- Wheel body for a skid-steered crawler that climbs wet steel walls.
- A rubber tyre, 140 mm inside and 28 mm wide, is bonded round it.
- It bolts to a 36 mm hub flange with a 12 mm pilot and six M4 threads on a 27 mm circle. The flange's face is in the tyre's middle plane.
- A small cap with a 12 mm spigot, 1 mm long, closes the pilot hole from outside.
- Inboard, a fixed bearing housing with a 54 mm flange reaches into the wheel.
- Loads: 425 N radial, 250 N sideways at the tread (75 mm radius), 32 N m of drive torque.
- Mass matters, since the robot hangs on the wall.
- Crews change wheels with a hand key. 240 are needed a year.

The hub face is in the tyre's middle plane, so a flat 4 mm web starts there and radial load puts little bending into it. Everything but the holes is round: the wheel is turned from a sawn slice of 6061, and the holes are milled afterwards.

Six 35 mm holes on an 87 mm circle take out mass and let water through. They leave spokes 43.5 − 35 = 8.5 mm wide at the narrowest. The rim is 2 mm thick on the inboard side to save mass, and heavier outboard, where it tapers into the web. The bearing housing's flange stays (136 − 54) / 2 = 41 mm clear of it.

A 12 mm bore centres the wheel on the pilot. The six screws share 32 N m as 32 / 0.0135 / 6 = 395 N each, most of it carried by friction between the web and the flange that they clamp together. Flat spots 1 mm deep seat the heads.

The part in CadQuery (millimetres):

```python
"""Wheel."""

import cadquery as cq

CLEARANCE = {2.5: 2.9, 3: 3.4, 4: 4.5, 5: 5.5, 6: 6.4}
LEAD = 0.5  # lead-in chamfer
WEB_T = 4
TYRE_W = 28
RIM_D = 140
WHEEL_HOLE, WHEEL_HOLE_CIRCLE = 35, 87
HUB_CIRCLE = 27
HUB_SPOT = 1
HUB_SPOT_D = 8
AXLE_D = 12

# (diameter, z) along the turned faces
WHEEL_OUT = [
    (RIM_D - 2 * LEAD, -TYRE_W / 2),
    (RIM_D, -TYRE_W / 2 + LEAD),
    (RIM_D, TYRE_W / 2 - LEAD),
    (RIM_D - 2 * LEAD, TYRE_W / 2),
]
WHEEL_IN = [
    (RIM_D - 4 + 2 * LEAD, -TYRE_W / 2),
    (RIM_D - 4, -TYRE_W / 2 + LEAD),
    (RIM_D - 4, -2),
    (RIM_D - 8, 0),
    (AXLE_D + 2 * LEAD, 0),
    (AXLE_D, LEAD),
    (AXLE_D, WEB_T),
    (RIM_D - 14, WEB_T),
    (RIM_D - 10, WEB_T + 2),
    (RIM_D - 9, TYRE_W / 2 - 3),
    (RIM_D - 7, TYRE_W / 2 - 3),
    (RIM_D - 7, TYRE_W / 2 - LEAD),
    (RIM_D - 7 + 2 * LEAD, TYRE_W / 2),
]

wheel = (
    cq.Workplane("XZ")
    .polyline([(d / 2, z) for d, z in WHEEL_OUT + WHEEL_IN[::-1]])
    .close()
    .revolve(360, (0, 0, 0), (0, 1, 0))
)

web_top = cq.Workplane("XY", origin=(0, 0, WEB_T))
wheel = (
    wheel.copyWorkplane(web_top)
    .polarArray(WHEEL_HOLE_CIRCLE / 2, 0, 360, 6)
    .cskHole(WHEEL_HOLE, WHEEL_HOLE + 2 * 0.3, 90)
)
wheel = (
    wheel.copyWorkplane(web_top)
    .polarArray(HUB_CIRCLE / 2, 30, 360, 6)
    .cboreHole(CLEARANCE[4], HUB_SPOT_D, HUB_SPOT)
)

result = wheel
```
